- Cushions a small air piston at each end of its stroke; two per clamp, 3,000 a year.
- Each sits in a round recess 1 mm deep. The recess is 20 mm wide at its mouth and 20.4 mm at its floor.
- At the upper end, a 12 mm rod passes through.
- The upper stop face has a 15.3 mm opening in its middle; the lower one is whole.
- The piston arrives at 100 mm/s. Air then holds it there with up to 491 N at the upper end and 378 N at the lower.
- The piston may overtravel by less than 2 mm before a steering pin would be hit.
- It must stay in place without help, in greased air.

A flat ring does this job at both ends, so one steel-rule die cuts all of them from NBR sheet. NBR stands the grease, and the die costs little at this volume.

The sheet is 2.5 mm thick. With 1 mm in the recess, 1.5 mm stands proud. However hard the piston lands, metal meets metal after 1.5 mm, which keeps it from using the 2 mm that the steering pin allows.

The outside is 20.6 mm, 0.6 more than the recess's mouth. The rubber is squeezed in and spreads under the wider floor, which holds it without adhesive. The hole is 12 mm, to suit the rod.

At the upper end the opening leaves about 150 mm² of contact, so the steady pressure is 491 / 150 = 3.3 MPa. How much the ring settles under that is to be tested.

The model, in CadQuery:

```python
"""Bumper 12."""

import cadquery as cq

BUMPER_T = 2.5
BUMPER_GRIP = 0.6
ROD_12 = dict(rod=12, bumper=20)

# Cushions one end of the stroke
bumper = (
    cq.Workplane("XY")
    .circle((ROD_12["bumper"] + BUMPER_GRIP) / 2)
    .circle(ROD_12["rod"] / 2)
    .extrude(BUMPER_T)
)

result = bumper
```
